Needed at 160,000 a year, this gear slows a small toy motor by four to one, and the same piece serves as first and second stage. Under load it runs at up to 2,400 rpm on a fixed 2.0 mm steel pin, with 5.3 mm between the bosses at its ends; a 10-tooth pinion of module 0.5 and 20° drives it near its inner end, from 12.45 mm away in the first stage, where its profile shift is +0.3, and 12.5 mm in the second, where it is +0.4. It drives a 40-tooth wheel of the same module with a profile shift of -0.4, 12.5 mm away, which lies between 1.9 and 3.9 mm from the gear's inner end and takes up to 9.3 N at the teeth.

Four to one at 12.5 mm centres means a 40-tooth wheel and a 10-tooth pinion. They are moulded as one piece in acetal, which runs on greased steel without a bush.

Ten teeth at 20° would be undercut at the root. A profile shift of +0.4 nearly cures this, and the wheel's −0.4 keeps the centre distance.

The wheel is 1.3 mm thick, which leaves 0.6 mm to the next stage's wheel. The pinion fills the rest of the 5 mm height, so it covers its mate's full width. At 9.3 N over 2 mm of face its teeth see roughly 9.3 / (2 × 0.5 × 0.27) = 34 MPa, and only at the motor's current limit.

The bore is 2.1 mm, for 0.1 mm of play on the pin. The gate sits in a dimple 0.45 mm deep, so that its stub can't rub on a neighbour.

The model, in build123d:

```python
"""Reduction gear."""

import math
from build123d import *

CORE_DRAFT = 0.7  # degrees, where post() is given no other; the gear's bore is straight
FINE = 0.5
PINION = 10
WHEEL = 40
SHIFT, THINNING = 0.4, 0.1  # in modules
PINION_FORM, WHEEL_FORM = (SHIFT, 0.9, 1.35), (-SHIFT, 1.1, 1.25)
GEAR_FACE = 1.3
GEAR_H = 5
GATE_R = 3.4
GATE_DIMPLE = (2.2, 0.45)
GEAR_BORE = 2.1


def toward(start, distance, angle):
    return start[0] + distance * math.cos(math.radians(angle)), start[1] + distance * math.sin(math.radians(angle))


def outline(points, z=0, plane=Plane.XY):
    with BuildSketch(plane.offset(z), mode=Mode.PRIVATE) as sketch:
        with BuildLine():
            Polyline(*points, close=True)
        make_face()
    return sketch.sketch


def rise(height, angle):
    return abs(height) * math.tan(math.radians(angle))


def turned(profile, at=(0, 0), mode=Mode.ADD):
    """A profile of (radius, z), revolved about an upright axis."""
    return revolve(outline(profile, plane=Plane((*at, 0), (1, 0, 0), (0, -1, 0))), Axis((*at, 0), (0, 0, 1)), mode=mode)


def post(at, d, root, tip, draft=CORE_DRAFT, mode=Mode.ADD):
    """A round post, or the pin that cores a hole; d is at its tip."""
    return turned([(0, root), (d / 2 + rise(tip - root, draft), root), (d / 2, tip), (0, tip)], at, mode)


def toothed(module, teeth, shift=0.0, head=1.0, foot=1.25):
    """An involute gear's outline, 20 degrees, with a tooth on the x axis."""
    pressure = math.radians(20)
    pitch = module * teeth / 2
    base, root, tip = pitch * math.cos(pressure), pitch - module * (foot - shift), pitch + module * (head + shift)
    start = max(base, root)

    def half_tooth(r):
        angle = math.acos(min(base / r, 1))
        return math.degrees((math.pi / 2 + 2 * shift * math.tan(pressure) - THINNING) / teeth + math.tan(pressure) - pressure - math.tan(angle) + angle)

    edges = []
    for k in range(teeth):
        def at(r, way, tooth=k):
            return toward((0, 0), r, 360 / teeth * tooth + way * half_tooth(r))
        flank = (start, 0.55 * start + 0.45 * tip, tip)
        edges += [Edge.make_three_point_arc(*[at(r, way) for r in flank]) for way in (-1, 1)]
        edges += [Edge.make_line(at(root, way), at(start, way)) for way in (-1, 1) if root < start]
        edges += [Edge.make_line(at(tip, -1), at(tip, 1)), Edge.make_line(at(root, 1), at(root, -1, k + 1))]
    return Face(Wire(edges))


def teeth(z0, z1, *gear):
    extrude(toothed(*gear).moved(Pos(0, 0, z0)), z1 - z0, dir=(0, 0, 1))


def bore(d, height):
    turned([(0, 0), (d / 2 + 0.15, 0), (d / 2, 0.15), (d / 2, height), (0, height)], mode=Mode.SUBTRACT)


module = FINE
face = GEAR_FACE
height = GEAR_H

with BuildPart() as gear:
    teeth(0, face, FINE, WHEEL, *WHEEL_FORM)
    teeth(face, height, module, PINION, *PINION_FORM)
    bore(GEAR_BORE, height)
    wide, deep = GATE_DIMPLE
    post((GATE_R, 0), wide, 0, deep, 15, Mode.SUBTRACT)

result = gear.part
```
